The inner conductor of a 50 ohm line joins two sockets through a vacuum seal. All positions are from its middle, plus and minus alike unless stated.
- Sockets: bore 1.4 mm, outside 2.15 mm, rear faces at 14.3 mm. They are brazed on.
- Seal washer (Kovar), air side only: hole 2.2 mm, from -7.25 to -4.75 mm. It must stop against the pin at -4.75 mm and is brazed to it.
- Surroundings: metal bore 6.6 mm out to 9.25 mm; then alumina collars, bore 2.2 mm and outside 7.2 mm, to 13.25 mm, in a metal bore of 7.3 mm.
- The washer and one collar are threaded on over a fitted socket.
- 3 A continuous; -196 to 450 C; one furnace run near 840 C.
- 1,200 a year.

The pin shares a braze with a Kovar washer that is sealed to ceramic, so it is Kovar too, turned from drawn wire and nickel plated. Diameters only fall toward each tip, so each end is turned in one go. Both ends are alike, so it can't be fitted backwards.

The body is 3 mm across, which gives 60 × ln(6.6/3) = 47 ohms in the open bore. It ends at 4.75 mm, and that shoulder rests on the washer. Next comes a 2.15 mm seat, 2.5 mm long, for the washer's braze.

Under the alumina the pin is necked to 1.7 mm. With air between neck and ceramic the line is about 45 ohms; a pin that filled the 2.2 mm bore would give about 23. The spigots are 1.35 mm across and 1.5 mm long, with the shoulder at 14.3 mm squaring up each socket.

CAD program (build123d, mm):

```python
"""Centre pin. Alike both ways from z = 0: the body, which rests on the washer's hub; the hub's seat; a neck; a spigot for the socket."""

from build123d import *

FLANGE_T = 17.5
METAL_PLAY = 0.05
PIN_D, PIN_DEPTH = 2.15, 3.45
VACUUM_HEIGHT = 12
AIR_HEIGHT = 25
COLLAR_DEPTH = 14
COLLAR_L = 4
STUB_L = 2
HUB_L = 2.5
LINE_D, NECK_D = 3, 1.7  # near 50 ohms in the open bore, and under each collar
SPIGOT_L, PIN_EDGE = 1.5, 0.15
SOCKET_L = 9.5
SOCKET_BORE = 1.4
SHELL_L = VACUUM_HEIGHT + FLANGE_T + AIR_HEIGHT
STEP_DEPTH = COLLAR_DEPTH + COLLAR_L
STEP_Z = SHELL_L / 2 - STEP_DEPTH
WASHER_Z = STEP_Z - STUB_L
PIN_SHOULDER = SHELL_L / 2 - PIN_DEPTH - SOCKET_L
SPIGOT_D = SOCKET_BORE - METAL_PLAY
UP = (Align.CENTER, Align.CENTER, Align.MIN)


def rims(part, diameter):
    """The round edges of one diameter, lowest first."""
    circles = part.edges().filter_by(GeomType.CIRCLE)
    return circles.filter_by(lambda edge: abs(2 * edge.radius - diameter) < 0.001).sort_by(Axis.Z)


with BuildPart() as pin:
    Cylinder(LINE_D / 2, WASHER_Z - HUB_L, align=UP)
    Cylinder(PIN_D / 2, WASHER_Z, align=UP)
    Cylinder(NECK_D / 2, PIN_SHOULDER, align=UP)
    Cylinder(SPIGOT_D / 2, PIN_SHOULDER + SPIGOT_L, align=UP)
    chamfer([rims(pin, PIN_D)[-1], rims(pin, SPIGOT_D)[-1]], PIN_EDGE)
    mirror(about=Plane.XY)

result = pin.part
```
